For a soft finger's bend and pressure sensors I need the cladding that carries a clear rubber core. The core is poured into it later, and a 0.8 mm lid goes over both.

Datum: socket mouth x = 0, guide's middle height z = 0; mm. The core is 1 square, from z = -0.3 to 0.7. Its two legs are 9.4 apart and join in a half circle starting at x = 53.5. From x = -3 back to -6.5 it widens to 1.9 square.

An LED and a photodiode, 3 in diameter, enter from x = -10 as far as x = -6.5, in line with the legs. They must stay put and see no room light.

Two guides lie one above the other, 5.15 apart. An air chamber 4.4 wide runs between the legs and needs a 1 mm rubber wall. The guide stretches up to 46%. Quantity: 20 a year.

The cladding has to stretch, block room light and have a lower refractive index than the core, so it is opaque silicone. It is cast as an open channel, because the core must be poured in from above.

The legs are 3 mm wide: 1 mm of wall on each side of the core and 1.2 mm of floor. Their inner faces are 6.4 mm apart, which leaves 1 mm on each side of the chamber.

It is moulded in its U shape. Folding a straight 3 mm strip to a 4.7 mm radius would strain its outside by 1.5 / 4.7 = 32% before the finger even moves.

Each end is a 3.7 mm round, 7 mm long, with a pocket 2.7 mm across and 3.5 mm deep. The 3 mm LED or photodiode stretches it by 11% and is gripped with no light gap. Two guides stacked at 5.15 mm keep 1.45 mm between their ends.

The part in CadQuery (millimetres):

```python
"""Finger upper guide. Its middle height, z = 0 in the brief, lies at z = 3.3 here; x is the same."""

import cadquery as cq

ROOT = 10  # length of rubber inside the socket
LEAD = 6  # straight length from the socket to the first band
BAND_PITCH = 3
ROOT_PLATE_T = 0.8
BANDS = 15
TOP_Y, TOP_Z = 4.7, 3.3
GUIDE, CORE, LID = 3, 1, 0.8  # the lid is thinner than the floor
FUNNEL = 1.9  # the core widens to meet the lens
UPPER_END, END_L = 3.7, 7
LOOP_RUN = 2.5  # from the last band to the top and the middle loop
LAMP_D = 3
LAMP_L = 4.3
POCKET_D, POCKET_L = LAMP_D - 0.3, LAMP_L - ROOT_PLATE_T  # stretch fit, 11% in the silicone

LEG_X = END_L - ROOT
LOOP_X = LEAD + BANDS * BAND_PITCH + LOOP_RUN
BOTTOM_Z = TOP_Z - GUIDE / 2
LID_Z = TOP_Z + GUIDE / 2 - LID
CORE_Z = LID_Z - CORE


def guide_run(width, z, height):
    """Both legs and the loop, between the thicker ends."""
    outer, inner = TOP_Y + width / 2, TOP_Y - width / 2
    return (
        cq.Workplane("XY", origin=(0, 0, z))
        .moveTo(LEG_X, -outer)
        .lineTo(LOOP_X, -outer)
        .threePointArc((LOOP_X + outer, 0), (LOOP_X, outer))
        .lineTo(LEG_X, outer)
        .lineTo(LEG_X, inner)
        .lineTo(LOOP_X, inner)
        .threePointArc((LOOP_X + inner, 0), (LOOP_X, -inner))
        .lineTo(LEG_X, -inner)
        .close()
        .extrude(height)
    )


def end_rods(diameter, length):
    return (
        cq.Workplane("YZ", origin=(-ROOT, 0, 0))
        .pushPoints([(TOP_Y, TOP_Z), (-TOP_Y, TOP_Z)])
        .circle(diameter / 2)
        .extrude(length)
    )


def funnel(side):
    """From the lens to its leg, open at the top for the lid."""
    height = UPPER_END
    mouth_z = TOP_Z - FUNNEL / 2
    return (
        cq.Workplane("YZ", origin=(POCKET_L - ROOT, side * TOP_Y, mouth_z + height / 2))
        .rect(FUNNEL, height)
        .workplane(offset=END_L - POCKET_L)
        .center(0, CORE_Z - mouth_z)
        .rect(CORE, height)
        .loft(ruled=True)
    )


# Opaque silicone of lower index, with an open groove for the core and a pocket at each end.
result = (
    guide_run(GUIDE, BOTTOM_Z, GUIDE - LID)
    .union(end_rods(UPPER_END, END_L))
    .cut(guide_run(CORE, CORE_Z, CORE))
    .cut(funnel(1))
    .cut(funnel(-1))
    .cut(end_rods(POCKET_D, POCKET_L))
)
```
